Front half of a fan's housing: it guides air into the wheel, guards it and fixes the fan to a frame. Datum: the fan's axis and the seat on the frame.
- Frame: opening 190.6 mm. Eight studs (heads 7.5, necks 3.1) on radius 101, at 31 and 59 degrees of each quarter; the heads' undersides are 2.3 behind the seat. The fan goes on with a 5 degree twist, without play, and locks by hand behind a tooth 2.5 high, 96.9 by 58.3 from the axis.
- A filter mat lies 32.5 in front of the seat.
- Wheel: its inlet ring, 67.5 inside radius, starts 2.5 in front of the seat; rim radius 84; 200 m³/h.
- Rear half: meets this part 15.25 behind the seat, with four 3.5 mm thread-forming screws on the diagonals at radius 99.2.
- Motor leads pass the wheel's rim at 52.5 degrees.
- Corner box for the leads: fits round the ears of both halves at 45 degrees (sides 92 and tip 119 from the axis, 2.8 thick with the rim).
- Terminal block: slides from the front into a slot of the rear half, centred 106 out along the 30 degree line and 8 beside it, toward 0 degrees. Its foot starts 4.45 behind the seat and must not slide out.
- No 12 mm finger may enter. V-0, 100,000 a year.

The rear half of the fan hangs on this part, which must keep a small gap to the wheel, so it is stiff: PA6-GF30, injection moulded, with all guard openings along the draw.

The nozzle curves in on a 10 mm radius to a throat of 64 mm radius. It ends 1.5 mm behind the seat, 4 mm inside the wheel's inlet ring, with a gap of about 1.5 mm that limits backflow.

The domed guard stands 31 mm in front of the seat, 1.5 mm short of the mat. Its rings leave 7.5 mm slots, and about 9 mm at most beside the nozzle.

The flange is 2 mm thick. Keyholes 8.5 mm wide lead into 4 mm slots, and 0.4 mm ramps make the flange 0.1 mm thicker than the room under the heads, so it is drawn tight. A lever 1.6 mm thick clicks behind the frame's tooth, and an ear behind it stops the finger's push.

Four posts take the screws, and a conical lip centres the rear half. A shield 2 mm outside the wheel keeps the leads off its rim.

The part in build123d (millimetres):

```python
"""Inlet housing. z points to the rear, and the seat on the frame lies at z = 35.5 (TUB_DEPTH).
The flange is drawn at the rear half's place, then turned over."""

from contextlib import contextmanager
from itertools import pairwise
from math import radians
from build123d import *

FACE = 255
WALL, RIB, DRAFT, RIB_DRAFT, PLAY = 2, 1.3, 1, 0.6, 0.3
TUB_DEPTH = 35.5
MAT_SEAT = 3
STUD_R, STUD_ANGLES, TWIST, KEYHOLE_D, KEYHOLE_W = 101, (31, 59), 5, 8.5, 4
STUD_D = 7.5
RAMP = 0.4
LEVER_X = 95
LEVER_T = 1.6
LEVER_H = 12
LEVER_BARB = 1.9
LEVER_FOOT, LEVER_ROOT, LEVER_END = 72, 84.5, 54.5
LOCK_Y = 58
FAN_REAR, RING_R, FLANGE_R, FLANGE_FLATS, EAR_FLATS, EAR_TIPS, EAR_RIM = 66, 95, 106.5, 204, 184, 238, 0.8
FAN_SEAM = (TUB_DEPTH + FAN_REAR) / 2
EAR_HOLE_R, EAR_HOLE_D, COLLAR_D, COLLAR_H = 112.5, 8, 10.5, 2.5
GUSSETS, GUSSET_H = {0: 101.5, 10.5: 103, 22.5: 106, 55: 105.5, 67.5: 106, 79.5: 103}, 7  # angle: reach
POST_R = 99.2
LIP = 1
THROAT_R, BELL_R, BELL_Z, NOZZLE_END, GUARD_T = 64, 10, 32, 37, 3
GUARD_TIP = MAT_SEAT + 1.5  # the guard backs the middle of the mat
GUARD_RING = 1.5
GUARD_SPOKE = 2
INLET_RINGS, INLET_SPOKES = (13, 22, 31, 40, 49, 58, 77), 12
LEAD_ANGLE = 52.5
SHIELD_GAP = 2
SHIELD_W = 16
SHIELD_FOOT = 28.3
IMPELLER_R = 84
SHROUD_Z = (33, 42, 59)
BLOCK_ANGLE = 30
BLOCK_IN = 107
POLE_PITCH = 7.2
FOOT_Y = -8
BLOCK_W = 3 * POLE_PITCH


def level(z):
    return Plane.XY.offset(z)


def span(x0, x1, y0, y1, mode=Mode.ADD):
    """A rectangle by its edges."""
    return Polygon((x0, y0), (x1, y0), (x1, y1), (x0, y1), align=None, mode=mode)


@contextmanager
def drafted(z0, z1, draft=DRAFT, mode=Mode.ADD, plane=Plane.XY):
    """Opens a sketch z0 above the plane and extrudes it to z1, narrowing by the mould's draft."""
    with BuildSketch() as plan:
        yield plan
    with BuildPart() as prism:
        extrude(plan.sketch, abs(z1 - z0), taper=draft)
    add(plane.offset(z0) * (prism.part if z1 > z0 else prism.part.mirror(Plane.XY)), mode=mode)


def stud_places():
    return [Rot(Z=angle + 90 * k) * Pos(STUD_R, 0) for angle in STUD_ANGLES for k in range(4)]


def flange_outline(grow=0):
    with BuildSketch() as outline:
        Rectangle(EAR_FLATS + 2 * grow, EAR_FLATS + 2 * grow)
        Rectangle(EAR_TIPS + 2 * grow, EAR_TIPS + 2 * grow, rotation=45, mode=Mode.INTERSECT)
        fillet(outline.vertices(), 2)
        Circle(FLANGE_R + grow)
        Rectangle(FLANGE_FLATS, FLANGE_FLATS, mode=Mode.INTERSECT)
    return outline.sketch


def housing_half(no_gusset):
    """Keyhole flange and half of the ring, alike on both faces of the fan so that it fits either way round."""
    inner, lean, pad, back = FAN_REAR - WALL, 0.2, LEVER_X + LEVER_T, EAR_FLATS / 2 - PLAY
    with BuildPart() as half:
        with BuildSketch(level(inner)):
            add(flange_outline())
            Circle(RING_R - 1, mode=Mode.SUBTRACT)
        extrude(amount=WALL)
        with BuildSketch(Plane.XZ):
            Polygon((RING_R - WALL, FAN_SEAM), (RING_R - lean, FAN_SEAM), (RING_R, FAN_REAR), (RING_R - WALL - lean, FAN_REAR), align=None)
        revolve()
        fillet(half.edges().filter_by(GeomType.CIRCLE).filter_by_position(Axis.Z, inner - 0.1, inner + 0.1).sort_by(SortBy.LENGTH)[-1], 0.8)
        with BuildSketch(level(inner)) as ears:  # rims of the ears
            add(flange_outline())
            Rectangle(EAR_FLATS, EAR_FLATS, mode=Mode.INTERSECT)
            Circle(FLANGE_R - RIB, mode=Mode.SUBTRACT)
            offset(ears.faces(), -RIB, mode=Mode.SUBTRACT)
        extrude(amount=-EAR_RIM)
        with BuildSketch(level(inner)), PolarLocations(EAR_HOLE_R, 4, 45):
            Circle(COLLAR_D / 2)
        extrude(amount=-COLLAR_H)
        for angle, reach in GUSSETS.items():
            with BuildPart(mode=Mode.PRIVATE) as gusset:
                with BuildSketch(level(inner)):
                    span(RING_R - 1, reach, -RIB / 2, RIB / 2)
                with BuildSketch(level(inner - GUSSET_H)):
                    span(RING_R - 1, RING_R + 0.5, -0.5, 0.5)
                loft(ruled=True)
            with Locations(*[Rot(Z=angle + 90 * k) for k in range(4) if angle + 90 * k != no_gusset]):
                add(gusset.part)
        with BuildSketch(*[Plane(place * Plane.YZ.location) for place in stud_places()]), Locations((0, inner)):  # ramps that draw the flange tight
            Polygon((-3.5, 0), (-3.5, -RAMP), (-1, -RAMP), (4, 0), align=None)
        extrude(amount=STUD_D / 2, both=True)
        with BuildSketch(mode=Mode.PRIVATE) as keyhole:
            span(STUD_R - KEYHOLE_W / 2, STUD_R + KEYHOLE_W / 2, -STUD_D / 2, STUD_R * radians(TWIST))
            with PolarLocations(STUD_R, 1, TWIST):
                Circle(KEYHOLE_D / 2)
            fillet(keyhole.vertices().sort_by(Axis.Y)[2:4], 1.5)
        with BuildSketch(level(FAN_REAR)), Locations(*[place * Pos(-STUD_R, 0) for place in stud_places()]):
            add(keyhole.sketch)
        extrude(amount=-WALL - RAMP, mode=Mode.SUBTRACT)
        with BuildSketch(level(FAN_REAR)):  # root of the locking lever, opposite the corner box
            span(-EAR_FLATS / 2, -LEVER_ROOT, -pad - PLAY, -LEVER_FOOT)
        extrude(amount=-WALL)
        with drafted(FAN_REAR, FAN_REAR - LEVER_H, RIB_DRAFT):  # a finger presses it toward the ear, which stops it, and its barb leaves the tooth
            span(-back, -LEVER_END, -pad, -LEVER_X)
            span(-back, LEVER_T - back, -pad, -LEVER_FOOT)
            Polygon((-LOCK_Y, -pad), (-LOCK_Y, -pad - LEVER_BARB), (1.2 - LOCK_Y, -pad - LEVER_BARB), (-LEVER_END, -pad), align=None)
        with drafted(FAN_REAR, FAN_REAR - COLLAR_H - WALL, mode=Mode.SUBTRACT), PolarLocations(EAR_HOLE_R, 4, 45):
            Circle(EAR_HOLE_D / 2)
    return half.part


def guard_windows(z0, z1, radii, spokes):
    """The openings between two spokes of a finger guard with rings at these radii"""
    with BuildPart() as windows, drafted(z0, z1, RIB_DRAFT):
        for outer, inner in pairwise(sorted(radii, reverse=True)):
            Circle(outer - GUARD_RING / 2)
            Circle(inner + GUARD_RING / 2, mode=Mode.SUBTRACT)
        span(-FACE, FACE, GUARD_SPOKE / 2, FACE, Mode.INTERSECT)
        with PolarLocations(0, 1, 360 / spokes):
            span(-FACE, FACE, -FACE, -GUARD_SPOKE / 2, Mode.INTERSECT)
    return windows.part


GUARD_BACK = [(0, GUARD_TIP + GUARD_T), (16, GUARD_TIP + GUARD_T), (THROAT_R - 1, BELL_Z - BELL_R + 1), (THROAT_R + 0.5, BELL_Z)]

bell_x, mouth = THROAT_R + BELL_R, BELL_Z - BELL_R
with BuildPart() as inlet:
    with BuildSketch(Plane.XZ):  # domed inlet guard
        Polygon(*GUARD_BACK, (THROAT_R + 4, mouth + 4), (bell_x, mouth + 0.5), (16, GUARD_TIP), (0, GUARD_TIP), align=None)
    revolve()
    window = guard_windows(GUARD_TIP, BELL_Z + 1, INLET_RINGS, INLET_SPOKES)
    with PolarLocations(0, INLET_SPOKES, 180 / INLET_SPOKES):
        add(window, mode=Mode.SUBTRACT)
    with BuildSketch(Plane.XZ):  # spigot and rounded nozzle
        with BuildLine():
            for w, lean in ((0, 0.1), (WALL, -0.1)):
                Polyline((RING_R - 1.1 * w, TUB_DEPTH), (RING_R - 0.2 - 1.1 * w, TUB_DEPTH - 3 + w / 2), (bell_x + 6 - w / 3, mouth + w), (bell_x, mouth + w))
                RadiusArc((bell_x, mouth + w), (THROAT_R + w, BELL_Z), BELL_R - w)
                Line((THROAT_R + w, BELL_Z), (THROAT_R + w + lean, NOZZLE_END))
            Line((THROAT_R + 0.1, NOZZLE_END), (THROAT_R + WALL - 0.1, NOZZLE_END))
            Line((RING_R, TUB_DEPTH), (RING_R - 1.1 * WALL, TUB_DEPTH))
        make_face()
    revolve()
    add(housing_half(no_gusset=67.5).rotate(Axis((0, 0, FAN_SEAM), (1, 1, 0)), 180))
    with drafted(TUB_DEPTH + WALL, FAN_SEAM, RIB_DRAFT), PolarLocations(POST_R, 4, 45):  # screw posts
        Circle(3.8)
        span(RING_R - POST_R - 1, 0, -1, 1)
    with drafted(FAN_SEAM, TUB_DEPTH, RIB_DRAFT, Mode.SUBTRACT), PolarLocations(POST_R, 4, 45):
        Circle(1.5)
    with BuildSketch(Plane.XZ), Locations((RING_R - WALL, FAN_SEAM)):  # conical lip that centres the rear half
        Polygon((0, 0), (1, 0), (0.5, LIP), (0.05, LIP), align=None)
    revolve()
    with drafted(SHIELD_FOOT, SHROUD_Z[2] + 1, RIB_DRAFT), PolarLocations(IMPELLER_R + SHIELD_GAP, 1, LEAD_ANGLE):
        span(0, WALL, -SHIELD_W / 2, SHIELD_W / 2)  # shield between the leads and the impeller's rim
    with BuildSketch(level(TUB_DEPTH)), PolarLocations(0, 1, BLOCK_ANGLE):  # keeps the terminal block in its slot
        span(BLOCK_IN - 1.4, BLOCK_IN - 0.1, FOOT_Y - 1.2, FOOT_Y + 1.2)
    extrude(amount=FAN_SEAM - BLOCK_W / 2 - PLAY - TUB_DEPTH)

result = inlet.part
```
